The unpowered ankle of a walking exoskeleton is centred by two opposed springs. Between each spring and the leg's cam goes the part I'm asking for.

Measure from the ankle axis. The bore lies 28 mm below it, runs fore and aft, is 20.5 mm in diameter and begins 12 mm out, in an aluminium fork. An upright slot 15.4 mm wide crosses it there and runs on to 31 mm out; the slot's sides form a shoulder at 12 mm. The cam in the slot is anodised aluminium, 15 mm wide with a 12 mm radius; it just touches the shoulder's plane when the foot is level. The die spring is 20 mm outside and 10 mm inside, and its near end sits 22 mm out.

At rest the spring presses with 280 N and your part must stop on the shoulder. At 25° of ankle turn the cam has pushed it back 11.8 mm, against 1.4 kN, and slides 2.6 mm across its face. It moves at every step. Eighty a year.

This piece slides on aluminium twice, in the bore and against the cam, so I make it of phosphor bronze, which doesn't gall there. It is round throughout: one turned part, tumbled, with no coating to wear off.

The head is 20.3 mm in diameter, 0.2 mm under the bore. It overlaps the 15.4 mm slot by about 2.4 mm on each side, and those two strips rest on the shoulder. The spring's preload then ends in the fork instead of on the cam, and the foot stays level until it is really pushed.

Its length of 10 mm fills the space from shoulder to spring, and guides the head while the cam pushes off centre. The front face is flat, because the cam's contact wanders over it.

Behind the head a 9.5 mm spigot, 6 mm long with a tapered tip, enters the spring's 10 mm bore and keeps it centred.

The model, in FreeCAD:

```python
"""Ankle plunger.

The origin is the middle of the front face, at rest 12 mm out from the ankle axis and 28 mm below it; z runs along the bore, out toward the spring.
"""

import FreeCAD as App
import Part
from FreeCAD import Vector

BARREL = 20.5
PLUNGER_L = 10
ANKLE_SPRING = (10, 20)


def turned(profile):
    """Revolves (diameter, z) points about z."""
    points = [Vector(d / 2, 0, z) for d, z in profile]
    face = Part.Face(Part.makePolygon(points + points[:1]))
    return face.revolve(Vector(0, 0, 0), Vector(0, 0, 1), 360)


def plunger_profile():
    d, spigot = BARREL - 0.2, ANKLE_SPRING[0] - 0.5
    return [(spigot - 2, PLUNGER_L + 6), (spigot, PLUNGER_L + 5), (spigot, PLUNGER_L), (d - 0.6, PLUNGER_L), (d, PLUNGER_L - 0.3), (d, 0)]


profile = plunger_profile()
result = turned([(0, profile[0][1]), *profile, (0, 0)])
Part.show(result)
```
